Inside each slider of a linear axis, a steel cover strip arches over a metal bridge while the slider moves beneath it at up to 1 m/s. Two bars on the bridge carry the arch. Design the bar.

- Strip: 54 mm wide, 0.15 mm thick, bent to a radius of 84 mm. Its underside must be held 2.6 mm above the bridge.
- Bridge: flat and 55 mm wide, with two 3 mm holes for each bar, 15 mm to each side of the middle and 6 mm deep.
- A fixed cover lies 5.5 mm above the bridge.
- The strip presses lightly. There is no lubricant, and dust may get in.
- The bar must go in without tools and must not work loose.
- 1,200 a year.

A thin steel strip sliding dry wants a smooth, slippery plastic, so the bar is acetal. At 1,200 a year it is moulded, pegs and all.

It is 50 mm long, 2 mm short of the strip's edge at each side, and 4 mm wide. Its top is a half-round of 2 mm radius, so the strip meets no edge in either direction. The height is the 2.6 mm asked for.

Two pegs drop into the bridge's holes with 0.2 mm of play at the root, and nothing else fastens them. Under strip and cover the bar can rise only 5.5 - 2.6 - 0.15 = 2.75 mm, and the pegs are 5 mm long, so they can't leave their holes. They taper toward the tip, which lets them out of the mould. The parting lies on the flat underside, away from the sliding face.

The model, in build123d:

```python
"""Strip guide."""

from build123d import *

SLIDE_BAR_L = 50
SLIDE_BAR_W = 4
SLIDE_BAR_H = 2.6
PEG_Y, PEG_HOLE, PEG_PLAY, PEG_L = 15, 3, 0.2, 5  # longer than the guide can lift under strip and cover

r = SLIDE_BAR_W / 2
with BuildPart() as bar:
    with BuildSketch(Plane.XZ):
        with BuildLine():
            Polyline((-r, SLIDE_BAR_H - r), (-r, 0), (r, 0), (r, SLIDE_BAR_H - r))
            ThreePointArc((r, SLIDE_BAR_H - r), (0, SLIDE_BAR_H), (-r, SLIDE_BAR_H - r))
        make_face()
    extrude(amount=SLIDE_BAR_L / 2, both=True)
    with GridLocations(1, 2 * PEG_Y, 1, 2):
        Cone((PEG_HOLE - 2 * PEG_PLAY) / 2, (PEG_HOLE - PEG_PLAY) / 2, PEG_L, align=(Align.CENTER, Align.CENTER, Align.MAX))

result = bar.part
```
